- Face of a medical stand's control panel, wiped with disinfectant, flame class V0.
- Fills an opening 152 wide, 224 high, corners square. Datum: its centre line and bottom edge, seen by the operator; depths from the bezel's face.
- Display window 32 × 124, centred 12 right, 114 up.
- Three 6 mm dial shafts, 50 right, at 70, 114 and 158 up.
- Four 9.4 mm keys, 34 up, at 14 left and 8, 30 and 52 right.
- Circuit board 20 deep: 2.9 mm tapping screws at 34 left and 60 right, 50 and 136 up.
- Support sheet 12 deep: 3.5 mm tapping screws 22 right, 13 and 203 up.
- Two cover screws, M4, come from below, 47 each side, 33 deep. The cover's inside lies 17 below the opening there, falls 17.5° going deeper and rises 4° toward each side.
- Two flat labels, 102 and 22 wide, 166 high.
- 400 yearly.

Eight openings, six screw bosses and two slanting tabs on one thin plate would be slow to mill and glue. Even at 400 a year a single mould is worth having, and ABS V0 meets the flame class.

The shell is 3 mm thick and 8 mm deep, with 0.6 mm of gap to the opening's sides and its front edge rounded for wiping. Its own corners are rounded at 4.9 mm, so in the opening's square ones the gap grows to 2.9 mm, where dirt and disinfectant get in. The opening must be trimmed with corners of 5.5 mm, which keeps 0.6 mm all round. The face stays flat for the labels. Bosses stand 9 mm high for the support sheet and 17 mm for the board, so each sits at its own depth without spacers. Their pilot holes taper for the core pins.

The cover screws arrive at a slant, below the opening. Two tabs 4 mm thick reach down to them and lie parallel to the cover, so the screws pull square. Their undersides face the front half of the mould and their tops the rear half, which saves slides. The two holes for threaded inserts are drilled afterwards, square to the tabs.

The tabs turn down only at 11 mm deep and lie flat from 22 mm, to clear the cover. If they turned down right behind the shell, at 8 mm, they would foul it just behind the opening's bottom edge: at their outer edges its wall reaches 8.75 mm deep, and their undersides would stand at 8.5 mm. Lower down, the 19 mm rounding between the cover's rear and its floor ends only at 21.2 mm, and such tabs would lie flat from 18 mm and cut 0.3 mm into it. From 8 to 11 mm the undersides run on above the opening's edge and fall by 2°, so that the front half of the mould draws off them.

The model, in build123d:

```python
"""Bezel. x runs away from the operator, with the bezel's face at -303; y runs to the operator's left from the centre line; z runs up, with the opening's bottom edge at -64."""

import math
from build123d import *

X = Vector(1, 0, 0)
Y = Vector(0, 1, 0)
SIDES = (1, -1)
cover_wall = 3
housing_side = [(-300, -78, 22, 4), (-28, -164, 24, 4), (14, 138, 14, 10), (470, 258, 0, 0), (470, 310, 0, 8), (190, 292, 1500, 8), (-300, 176, 22, 2)]
beam_side = [(-80, -19, 0, 4), (560, 149, 0, 0), (560, 332, 0, 8), (-80, 186, 0, 0)]
panel_window = (76, -64, 160)  # half width, bottom, top
cover_screw_y, beam_screws, top_screws, bezel_screw = 24, (130, 330), (80, 320), (-271, 47)
bezel_tab_x = -291
bezel_tabs = [(-22, -51), (-22, 139)]
bezel_face = -303
bezel_back = -295
bezel_wall = 3
panel_board_x = -283
display_spot, display_window = (-12, 50), (32, 124)
dial_spots = [(-50, z) for z in (6, 50, 94)]
key_spots = [(14 - 22 * k, -30) for k in range(4)]
panel_board_holes = [(y, z) for y in (-60, 34) for z in (-14, 72)]


def facing(point, way, x=None):
    """The place at a point whose z axis points that way."""
    return Plane(Vector(point), x_dir=x, z_dir=way).location


def rounded(corners):
    """A polygon; a corner's third number is its radius."""
    with BuildSketch(mode=Mode.PRIVATE) as outline:
        Polygon(*[c[:2] for c in corners], align=None)
        for x, y, *radius in corners:
            if radius and radius[0]:
                fillet(outline.vertices().sort_by_distance((x, y, 0))[0], radius[0])
    return outline.sketch


def disc(d):
    with BuildSketch(mode=Mode.PRIVATE) as outline:
        Circle(d / 2)
    return outline.sketch


def inset(corners, by):
    """The corners of an anticlockwise polygon whose edges have moved inward, all by one distance or each by its own."""
    by = by if isinstance(by, list) else [by] * len(corners)
    moved = []
    for k, corner in enumerate(corners):
        before, here, after = (Vector(corners[i % len(corners)][:2]) for i in (k - 1, k, k + 1))
        u, v = (here - before).normalized(), (after - here).normalized()
        turn = u.cross(v).Z
        point = here + (v * by[k - 1] - u * by[k]) / turn
        moved.append((point.X, point.Y, *(r - math.copysign(by[k], turn) * bool(r) for r in corner[2:3])))
    return moved


def rod(d, start, way, length, mode=Mode.ADD):
    with Locations(facing(start, way)):
        Cylinder(d / 2, length, align=(Align.CENTER, Align.CENTER, Align.MIN), mode=mode)


def taper(d, start, way, depth, end_d=0):
    with Locations(facing(start, way)):
        Cone(d / 2, end_d / 2, depth, align=(Align.CENTER, Align.CENTER, Align.MIN), mode=Mode.SUBTRACT)


def hole(d, start, way, depth, lead=0):
    """A plain hole, with a lead-in chamfer or countersink of that depth."""
    rod(d, start, way, depth, Mode.SUBTRACT)
    if lead:
        taper(d + 2 * lead, start, way, lead, d)


def across(sketch, y0, y1, mode=Mode.ADD):
    """Extrudes a side view (x, z) from y0 to y1."""
    extrude(Plane.XZ.offset(-y0) * sketch, abs(y1 - y0), dir=(0, y1 - y0, 0), mode=mode)


def along(sketch, x0, x1, mode=Mode.ADD):
    """Extrudes an end view (y, z) from x0 to x1."""
    extrude(Plane.YZ.offset(x0) * sketch, abs(x1 - x0), dir=(x1 - x0, 0, 0), mode=mode)


def upright(sketch, z0, z1, mode=Mode.ADD, lean=0):
    """Extrudes a plan from z0 to z1, its walls leaning in by a draft."""
    with BuildPart(mode=Mode.PRIVATE) as prism:
        extrude(Plane.XY.offset(z0) * sketch, abs(z1 - z0), dir=(0, 0, z1 - z0))
        if lean:
            draft([f for f in prism.faces() if abs(f.normal_at().Z) < 0.5], Plane((0, 0, z0), z_dir=(0, 0, z1 - z0)), lean)
    add(prism.part, mode=mode)


def on_facet(side, k, x, y, depth=0):
    """The place at x and y on the drafted face that follows corner k, that deep under it; z points out."""
    (x0, z0, _, lean), (x1, z1, *_) = side[k], side[(k + 1) % len(side)]
    outward = Vector(z1 - z0, 0, x0 - x1).normalized() * math.cos(math.radians(lean)) + Y * math.copysign(math.sin(math.radians(lean)), y)
    return facing(Vector(x, y, z0 - (outward.X * (x - x0) + outward.Y * y) / outward.Z) - outward * depth, outward)


def inward(place):
    """Start and direction of a hole under a place."""
    return place.position, -Plane(place).z_dir


def cover_screws(s, depth=0):
    """Where the screws of one cover sit; the bezel takes only the last, under the control panel."""
    y = s * cover_screw_y
    return [*(on_facet(beam_side, 0, x, y, depth) for x in beam_screws), on_facet(housing_side, 5, top_screws[0], y, depth),
            on_facet(housing_side, 4, top_screws[1], y, depth), on_facet(housing_side, 0, bezel_screw[0], s * bezel_screw[1], depth)]


def panel_openings():
    with BuildSketch(mode=Mode.PRIVATE) as openings:
        with Locations(display_spot):
            RectangleRounded(*display_window, 2)
        with Locations(*dial_spots):
            Circle(3.5)
        with Locations(*key_spots):
            Circle(5)
    return openings.sketch


def bezel_plate(depth=0):
    """The bezel's outside, or the room that far inside it."""
    half, bottom, top = panel_window
    with BuildPart(mode=Mode.PRIVATE) as plate:
        outline = rounded(inset([(-half, bottom, 5.5), (half, bottom, 5.5), (half, top, 5.5), (-half, top, 5.5)], 0.6 + depth))
        extrude(Plane.YZ.offset(bezel_back) * outline, bezel_back - bezel_face - depth, dir=-X, taper=1.5)
        fillet(plate.faces().sort_by(Axis.X)[0].edges(), 1 if depth else 2.5)
    return plate.part


def bezel_ramp(s):
    """What lies above the underside of the tab that takes one cover screw; it turns down 3 behind the shell, clear of the cover's wall and rounding."""
    bottom, front, y = panel_window[1], bezel_screw[0] + 15, s * bezel_screw[1]
    with BuildPart(mode=Mode.PRIVATE) as ramp:
        across(rounded([(bezel_face + 1, bottom + 1), (bezel_back, bottom + 0.6), (bezel_back + 3, bottom + 0.5), (bezel_back + 16, bottom - 15.2), (bezel_back + 17, bottom - 30), (front, bottom - 30), (front, bottom + 20), (bezel_face + 1, bottom + 20)]), y - 12, y + 12)
        split(bisect_by=Plane(cover_screws(s, cover_wall)[4]), keep=Keep.BOTTOM)
    return ramp.part


def bezel_tab(s):
    root, end, y = bezel_face + bezel_wall, bezel_screw[0] + 9, s * bezel_screw[1]
    with BuildPart(mode=Mode.PRIVATE) as tab:
        add(bezel_ramp(s))
        add(Pos(inward(cover_screws(s)[4])[1] * 4) * bezel_ramp(s), mode=Mode.SUBTRACT)
        upright(rounded([(root, y - 8), (end, y - 7), (end, y + 7), (root, y + 8)]), -200, 0, Mode.INTERSECT)
    return tab.part


def bezel_moulding():
    root = bezel_face + bezel_wall
    with BuildPart(mode=Mode.PRIVATE) as bezel:
        add(bezel_plate())
        add(bezel_plate(bezel_wall), mode=Mode.SUBTRACT)
        for spots, end, pilot in ((bezel_tabs, bezel_tab_x, 2.8), (panel_board_holes, panel_board_x, 2.3)):
            for y, z in spots:
                extrude(Plane.YZ.offset(root) * Pos(y, z) * disc(2.7 * pilot), end - root, taper=1)
                taper(pilot + 0.1, (end, y, z), -X, end - root + 0.5, pilot - 0.25)
        add([bezel_tab(s) for s in SIDES])
        along(panel_openings(), bezel_face, root, Mode.SUBTRACT)
    return bezel.part


with BuildPart() as bezel:
    add(bezel_moulding())
    for s in SIDES:
        hole(5, *inward(cover_screws(s, cover_wall)[4]), 5)

result = bezel.part
```
